Chips and coolant must be kept out of the opening in the middle of a three-jaw gripper's front face, 24 mm across, where a wedge moves to within 0.5 mm of that face. The cover lies on the face and is held by three countersunk M3 screws at radius 19, at 60, 180 and 300 degrees. Their threads in the face are countersunk to 4 mm at the mouth. The jaws' finger pads stand 1.5 mm above the face and close to 20 mm from the axis at 0, 120 and 240 degrees; fingers may reach inward over the cover, so cover and screw heads must stay below the pads. Sealing air at 0.5 bar may press from beneath, and 600 covers are needed a year.

Height decides this part: only 1.5 mm is free, screw heads included. Stainless 304 sheet of 1.2 mm leaves 0.3 mm under the fingers and needs no coating against coolant. It is laser cut, countersunk in a jig and tumbled to take off the edges.

The outline has six sides. The three that face the jaws lie 19 mm from the axis, 1 mm short of the closed pads. The three between them lie at 23 mm, which leaves 4 mm from each screw's centre to the edge. Corners are rounded to 4 mm.

An M3 countersunk head is deeper than the sheet. The holes are therefore 4.5 mm wide, opened to 6.1 mm at the top, so that the head's cone can pass through into the mouth of the thread below. The heads then stand 0.1 mm proud, still 0.2 mm below the pads.

The part in CadQuery (millimetres):

```python
"""Centre cover."""

import cadquery as cq

JAW_ANGLES = (0, 120, 240)
BETWEEN_ANGLES = tuple(a + 60 for a in JAW_ANGLES)
COVER_T, COVER_LONG_R, COVER_SHORT_R, COVER_FILLET = 1.2, 19, 23, 4
COVER_SCREW_R = 19
COVER_SINK_D = 6.1
COVER_HOLE = 4.5


def triangle(flat_r):
    return cq.Workplane("XY").polygon(3, 2 * flat_r, circumscribed=True).extrude(COVER_T)


cover = (
    triangle(COVER_LONG_R)
    .intersect(triangle(COVER_SHORT_R).rotate((0, 0, 0), (0, 0, 1), BETWEEN_ANGLES[0]))
    .edges("|Z")
    .fillet(COVER_FILLET)
)

cover = (
    cover.faces(">Z")
    .workplane(origin=(0, 0, COVER_T))
    .polarArray(COVER_SCREW_R, BETWEEN_ANGLES[0], 360, len(BETWEEN_ANGLES))
    .cskHole(COVER_HOLE, COVER_SINK_D, 90)
)

result = cover
```
